This is the outboard half of a hand-folded joint in a spray drone's arm, 800 a year; measured from the parting plane and the tube's axis, it holds a 40 × 37 mm carbon tube that starts 8 mm outboard, with 0.5 mm chamfers on its ends and a 3.6 mm locating hole in its underside 16 mm further on, and lets wires through. It swings 90 degrees down on a 5 mm pin, in the parting plane 33 mm below the axis, inside the other half's 10.2 mm fork, whose floor, 8 mm inboard of the pin, stops it there, and when open meets that half's 46 mm round face. A locking link with an 8.2 mm fork pushes inboard with up to 600 N on a 4 mm dowel, 22 mm outboard and 32.6 mm up, the shut lever rests on the part 38 mm up, and the rotor lifts with 177 N, 378 mm outboard, in wet outdoor use.

Lift gives 177 × 0.378 = 67 N m, which closes the faces and pulls the pin with about 1.2 kN over 56 mm. A 10 mm tongue carries the pin at 24 MPa and leaves 0.2 mm of play in the fork.

I saw the part from a 6061 extrusion: a 46 mm ring with a 20 mm rib below and an 8 mm rib above. Its 39.2 mm core needs only a light cut to 40.05 mm for the tube, and the uncut 8 mm at the parting becomes the tube's stop. This step catches only 0.4 mm of the tube's 0.5 mm chamfer, so the tube can go in 0.1 mm too far, until the dog-point screw draws it back. The lower rib gives tongue and pinch lug, the upper one the dowel's lug; the rest is milled off.

A 1.5 mm slit from below, sawn with a 50 mm cutter, lets two M4 screws 12 mm apart close the bore. It ends short of the tongue, so that the joint's end stays a closed ring. An M5 dog-point screw enters the tube's hole and keeps it from turning or sliding out. The dowel's hole is 3.98 mm, a press fit.

CAD program (FreeCAD, mm):

```python
"""Outer sleeve."""

import math
import FreeCAD as App
import Part
from FreeCAD import Vector

TUBE_D = 40
KEY_D = 5
KEY_L = 6
KEY_DOG = (3.5, 1.5)
KEY_R = TUBE_D / 2 + KEY_L - KEY_DOG[1]
KEY_IN = 16  # from the tube's end
FIT = 0.05  # play of a tube in its clamp before the clamp is drawn shut
SLIT, SLIT_SAW = 1.5, 50
LEAD_IN = 0.4
CLEAR = {3: 3.4, 4: 4.5, 5: 5.5, 6: 6.6}
DOWEL_D = 4
DOWEL_PRESS = 0.02
SLEEVE_L = 70
SLEEVE_D = 46
SLEEVE_CORE = 39.2
SLEEVE_STOP = 8
KEEL_W, CREST_W, LEDGE = 20, 8, 23.5
KNUCKLE_R = 8
LUG_R = 6
TONGUE_W = 10
SIDE_PLAY = 0.2
LUG_FILLET = 4.2
PINCH_XS, PINCH_Z, PINCH_BOTTOM = (46, 58), -28.5, -33.5
SLIT_END, SLIT_DEEP = 44, 18
HINGE_AT, LEVER_AT, TOGGLE_AT, ANCHOR_AT = (0, -33), (0, 31), (75, 28), (22, 32.6)  # the anchor lies 2.5 past the line of the lever's pins
LEVER_TILT = math.degrees(math.atan2(LEVER_AT[1] - TOGGLE_AT[1], TOGGLE_AT[0] - LEVER_AT[0]))
LEVER_WEB = 8
ANCHOR_TOP = LEVER_AT[1] + LEVER_WEB - (ANCHOR_AT[0] + 2) * math.tan(math.radians(LEVER_TILT))  # the shut lever lies on it
PIN_D = 5
X, Y, Z = Vector(1, 0, 0), Vector(0, 1, 0), Vector(0, 0, 1)


def rounded(corners, y):
    """An outline through (x, z) or (x, z, corner radius), at depth y."""
    points = [Vector(c[0], y, c[1]) for c in corners]
    bends = []
    for i, c in enumerate(corners):
        p = points[i]
        if len(c) > 2 and c[2]:
            r = c[2]
            a = (points[i - 1] - p).normalize()
            b = (points[(i + 1) % len(points)] - p).normalize()
            half_angle = a.getAngle(b) / 2
            length = r / math.tan(half_angle)
            middle = p + (a + b).normalize() * (r / math.sin(half_angle) - r)
            bends.append((p + a * length, middle, p + b * length))
        else:
            bends.append((p, None, p))
    edges = []
    for i, (start, middle, end) in enumerate(bends):
        edges.append(Part.LineSegment(bends[i - 1][2], start).toShape())
        if middle is not None:
            edges.append(Part.Arc(start, middle, end).toShape())
    return Part.Face(Part.Wire(edges))


def drill(point, way, d, depth):
    """A hole that goes in at a point on a face that looks along way."""
    return Part.makeCylinder(d / 2, depth, point, -way)


def pinch(points, width):
    """M4 across a slit in the XZ plane: clear in the ear at -y, tapped in the other."""
    holes = [drill(Vector(x, -width / 2, z), -Y, CLEAR[4], width / 2) for x, z in points]
    return holes + [drill(Vector(x, -width / 2, z), -Y, 4, width) for x, z in points]


LUG_TOP, KNUCKLE_BOTTOM = LEVER_AT[1] + LUG_R, HINGE_AT[1] - KNUCKLE_R


def rib_root(d, width, reach, s, x, r=1):
    """The fillet between the round and side s of a rib: its end on the round, its middle, its end on the rib."""
    out = width / 2 + r
    up = math.copysign(math.sqrt((d / 2 + r) ** 2 - out ** 2), reach)
    centre = Vector(x, s * out, up)
    inward = Vector(0, -s * out, -up).normalize()
    middle = centre + (inward + Vector(0, -s, 0)).normalize() * r
    return centre + inward * r, middle, Vector(x, s * width / 2, up)


def ribbed_outline(d, ribs, x):
    """The outline of an extrusion: a round with a rib down and a rib up (width, how far)."""
    roots = [[rib_root(d, width, reach, side, x) for side in (s, -s)] for s, (width, reach) in zip((-1, 1), ribs)]
    edges = []
    for i, s in enumerate((-1, 1)):
        width, reach = ribs[i]
        (touch, middle, foot), (far_touch, far_middle, far_foot) = roots[i]
        edges.append(Part.Arc(touch, middle, foot).toShape())
        edges += Part.makePolygon([foot, Vector(x, s * width / 2, reach), Vector(x, -s * width / 2, reach), far_foot]).Edges
        edges.append(Part.Arc(far_foot, far_middle, far_touch).toShape())
        edges.append(Part.Arc(far_touch, Vector(x, -s * d / 2, 0), roots[1 - i][0][0]).toShape())
    return Part.Face(Part.Wire(edges))


def pinch_lug(way):
    near, far = PINCH_XS
    return [(way * (near - 12), -LEDGE, LUG_FILLET), (way * (near - 3), PINCH_BOTTOM, 4), (way * (far + 3), PINCH_BOTTOM, 4), (way * (far + 9), -LEDGE, LUG_FILLET)]


def slit():
    """The saw's cut through the keel, open at the tube's end."""
    y, top, bottom = -SLIT / 2, -SLIT_DEEP, -SLIT_DEEP - SLIT_SAW
    end = SLIT_END + SLEEVE_L
    arc = Part.Arc(Vector(SLIT_END, y, top), Vector(SLIT_END - SLIT_SAW / 2, y, (top + bottom) / 2), Vector(SLIT_END, y, bottom))
    lines = Part.makePolygon([Vector(SLIT_END, y, bottom), Vector(end, y, bottom), Vector(end, y, top), Vector(SLIT_END, y, top)])
    return Part.Face(Part.Wire([arc.toShape()] + lines.Edges)).extrude(Y * SLIT)


def sleeve(side, holes):
    """One half of the fold."""
    ribs = [(KEEL_W, KNUCKLE_BOTTOM - 0.5), (CREST_W, LUG_TOP + 1.5)]
    half = ribbed_outline(SLEEVE_D, ribs, -10).extrude(X * (SLEEVE_L + 10))
    half = half.common(rounded(side, -SLEEVE_D).extrude(Y * (2 * SLEEVE_D)))
    bore = TUBE_D + FIT
    tools = [
        drill(X * SLEEVE_L, X, SLEEVE_CORE, SLEEVE_L + 10),
        drill(X * SLEEVE_L, X, bore, SLEEVE_L - SLEEVE_STOP),
        Part.makeCone(bore / 2, bore / 2 + LEAD_IN, LEAD_IN, X * (SLEEVE_L - LEAD_IN), X),
        slit(),
        *pinch([(x, PINCH_Z) for x in PINCH_XS], KEEL_W),
        drill(Vector(SLEEVE_STOP + KEY_IN, 0, -KEY_R), -Z, KEY_D, KEY_L),
    ]
    for (x, z), d in holes:
        tools.append(drill(Vector(x, KEEL_W, z), Y, d, 2 * KEEL_W))
    for tool in tools:
        half = half.cut(tool)
    return half.removeSplitter()


def nose(way, z, r):
    """A lug round a pin at height z. It stands past the parting, and is given from the parting outward."""
    up, reach = math.copysign(1, z), r - SIDE_PLAY
    return [(0, z - up * r), (way * LUG_FILLET, z - up * r), (way * reach, z - up * r / 2, 3), (way * reach, z + up * r, reach)]


OUTER_SIDE = [(SLEEVE_L, LEDGE), (ANCHOR_AT[0] + 10, LEDGE, LUG_FILLET), (ANCHOR_AT[0] + 4.5, ANCHOR_TOP, 3.5), (ANCHOR_AT[0] - 4.5, ANCHOR_TOP, 3.5), (ANCHOR_AT[0] - 10, LEDGE, LUG_FILLET), (0, LEDGE),
              *nose(-1, HINGE_AT[1], KNUCKLE_R), (12, KNUCKLE_BOTTOM, 3), (18, -LEDGE, LUG_FILLET), *pinch_lug(1), (SLEEVE_L, -LEDGE)]
OUTER_PINS = [(HINGE_AT, PIN_D), (ANCHOR_AT, DOWEL_D - DOWEL_PRESS)]
TONGUE_END = 26

outer = sleeve(OUTER_SIDE, OUTER_PINS)
for y in (TONGUE_W / 2, -TONGUE_W / 2 - KEEL_W):  # the tongue
    outer = outer.cut(Part.makeBox(2 * TONGUE_END, KEEL_W, 20, Vector(-TONGUE_END, y, -LEDGE - 20)))

result = outer.removeSplitter()
Part.show(result)
```
